Two cylinders lie side by side in a foot pump and rock on a common pin as the pedal moves. Design the closure between one barrel and that pin. Heights are along the barrel from the pin's axis.

- Pin: 9.5 mm in diameter, 31.5 mm above the floor; the barrel rocks 18° on it.
- Barrel: aluminium tube, 41.3 mm outside, with its end at 18 mm. Inside it has a plain 38.2 mm mouth for a seal, 2.5 mm deep, then an M38 x 1 thread that ends 11.5 mm from the barrel's end.
- Seal: O-ring 35.5 x 1.5.
- The piston's face stops at 30.3 mm. Air left under it is lost output.
- The room on each side ends 24.2 mm from the barrel's axis.
- Holds 9 bar, which pushes toward the pin with 970 N.
- Must be tightened with a spanner.
- 100,000 a year.

A thread, a pressure wall and a bearing in one piece suit a moulding in PA6-GF30. Thread and seal groove are turned afterwards, so that no parting line crosses the seal.

The plug rises to 28 mm, 2.3 mm short of the piston, which keeps the lost air small. The pin takes the 970 N straight from the cap. The thread only holds the barrel, which the air lifts with about 60 N by the step between its 37.1 mm bore and the 38.2 mm mouth. It is about 7 mm long: even the whole 970 N over half of its 850 mm² would be only 2.3 MPa. The groove at its foot leaves 1.2 mm for the 1.5 mm ring, a squeeze of 20%.

The pressure wall is 3.5 mm thick over a hollow of 15.3 mm radius. Even if its edge were free to tilt, 9 bar would bend it with about 21 MPa. A ring rib stiffens it from below.

Two lugs reach down to the pin, one on each side, out to 24 mm from the axis. That leaves 0.2 mm on each side. The pin hole widens slightly outward, as two drafted cores leave it. Two flats on the 44 mm rim take a 41 mm spanner. They stand 41 mm apart at the barrel and 40.8 mm at the lower edge, a draft of 0.5° a side. If each leaned 6°, from 40.4 mm apart to 42.8 mm, the spanner would stop about 3 mm up, bear on a line and tend to slip off toward the pin.

The part in FreeCAD (millimetres):

```python
"""Bottom cap."""

import FreeCAD as App
import Part
from FreeCAD import Vector

PIN_D = 9.5
EYE_R, END_PLAY = 8, 0.4
CYL_Y = 24.2
BARREL_AT = 18
GLAND_W = 2.15
GLAND_H = 1.2
MOUTH = 0.2
LEAD = 0.7
CAP_D, CAP_AT, LUG_IN = 44, 6.5, 16.5
CAP_THREAD, CAP_PLUG = 38, 10  # M38 x 1

ORIGIN, X, Z = Vector(0, 0, 0), Vector(1, 0, 0), Vector(0, 0, 1)


def polygon(points):
    """A flat face with the given corners."""
    return Part.Face(Part.makePolygon(points + points[:1]))


def turned(corners):
    """A solid of revolution about z through corners (r, z)."""
    return polygon([Vector(x, 0, z) for x, z in corners]).revolve(ORIGIN, Z, 360)


def waisted(d, half):
    """A hole along z that two tapered cores leave; d at its middle."""
    return turned([(0, -half), (d / 2 + half / 100, -half), (d / 2, 0), (d / 2 + half / 100, half), (0, half)])


def screw_end(d, shoulder, length):
    """Corners of an O-ring gland and a chamfered thread that rise from a shoulder."""
    root, end = (d + MOUTH) / 2 - GLAND_H, shoulder + length
    return [(root, shoulder), (root, shoulder + GLAND_W), (d / 2, shoulder + GLAND_W), (d / 2, end - LEAD), (d / 2 - LEAD, end)]


def circles(shape, radius):
    """The circular edges of a shape that have the given radius."""
    return [e for e in shape.Edges if isinstance(e.Curve, Part.Circle) and abs(e.Curve.Radius - radius) < 0.01]


r, top = CAP_D / 2, BARREL_AT + CAP_PLUG
floor, out = top - 3.5, CYL_Y - END_PLAY / 2

cap = turned([(17.8, CAP_AT), (r - 0.2, CAP_AT), (r, BARREL_AT), *screw_end(CAP_THREAD, BARREL_AT, CAP_PLUG), (0, top),
              (0, floor), (15.3, floor), (15.5, BARREL_AT - 2), (17.6, BARREL_AT - 4)])
cap = cap.makeFillet(0.8, circles(cap, r - 0.2))
cap = cap.makeFillet(1, circles(cap, 15.3))
cap = cap.fuse(turned([(10.6, CAP_AT + 2), (12.2, CAP_AT + 2), (12.5, floor), (10.3, floor)]))  # ring rib

for side in (-1, 1):
    flat = [(side * (r - 1.6), CAP_AT), (side * r, CAP_AT), (side * r, BARREL_AT), (side * (r - 1.5), BARREL_AT)]
    cap = cap.cut(polygon([Vector(x, -r, z) for x, z in flat]).extrude(Vector(0, 2 * r, 0)))  # spanner flat, 41 across at the barrel

root = BARREL_AT - 1
section = [(LUG_IN + 0.4, -EYE_R), (out - 0.2, -EYE_R), (out, CAP_AT - 1.5), (r - 2, CAP_AT + 3), (r - 2, root), (LUG_IN, root)]
front = [(0.1 - EYE_R, -EYE_R), (EYE_R - 0.1, -EYE_R), (EYE_R + 0.3, root), (-EYE_R - 0.3, root)]
lug = polygon([Vector(x, -out, z) for x, z in front]).extrude(Vector(0, 2 * out, 0))
lug = lug.makeFillet(7.9, [e for e in lug.Edges if e.BoundBox.ZMax < 0.01 - EYE_R and e.BoundBox.YLength > out])
lug = lug.common(polygon([Vector(-r, y, z) for y, z in section]).extrude(Vector(2 * r, 0, 0)))

cap = cap.fuse(lug).fuse(lug.rotated(ORIGIN, Z, 180))
cap = cap.cut(waisted(PIN_D, CYL_Y + 1).rotated(ORIGIN, X, -90))

result = cap.removeSplitter()
Part.show(result)
```
